This rod connects a fork to the turning body of an adjustable link. Measure from the outer face of the fork's boss, positive towards the body.

The fork is tapped 5/8-18 right-hand from 0 to −33 mm, with a 90° countersunk mouth 19 mm across that the rod's thread run-out seats in. A further 25 mm of rod must show beyond the tapping, where a hand weld without preheat locks it.

The body has a 25 mm boss tapped 5/8-11 left-hand. In service it lies between 95–120 mm and 125–150 mm, and the rod must always fill it. During setting up, the boss's near face comes in to 52 mm. In service an opposing rod's tip comes as close as 163 mm.

Pull is 15.6 kN, with no break below 56 kN. Conditions are wet and muddy, with greased threads. Yearly need: 5,000.

Both tappings are 5/8 inch, so bright bar of 15.875 mm needs no turning between the threads. S355 takes the weld without preheat. The bar is sawn, and its ends are chamfered, centred and threaded.

The tip must pass 150 mm and stay short of 163 mm. I put it at 155 mm, so the length is 25 + 33 + 155 = 213 mm. The 1.6 mm chamfer there still leaves full thread through the boss at the longest setting. The tail has a 1 mm chamfer. Both chamfers are deeper than their threads, so the threads start easily.

The left-hand thread is 118 mm long and starts at 37 mm, which clears the body's 52 mm and stays away from the weld. The fine thread is 56.4 mm long and runs out in the countersink.

The coarse thread is the weakest section: 56,000 N / 146 mm² = 384 MPa, against at least 470 MPa for S355.

The model, in CadQuery:

```python
"""Stud, along X from its tail in the fork to its tip in the body. The outer face of the fork's boss is at X = 58."""

import cadquery as cq

ROD_D = 15.875
TIP_CHAMFER = 1.6
STUD_L = 213
TAIL_CHAMFER = 1

result = (
    cq.Workplane("YZ")
    .circle(ROD_D / 2)
    .extrude(STUD_L)
    .faces(">X")
    .edges()
    .chamfer(TIP_CHAMFER)
    .faces("<X")
    .edges()
    .chamfer(TAIL_CHAMFER)
)
```
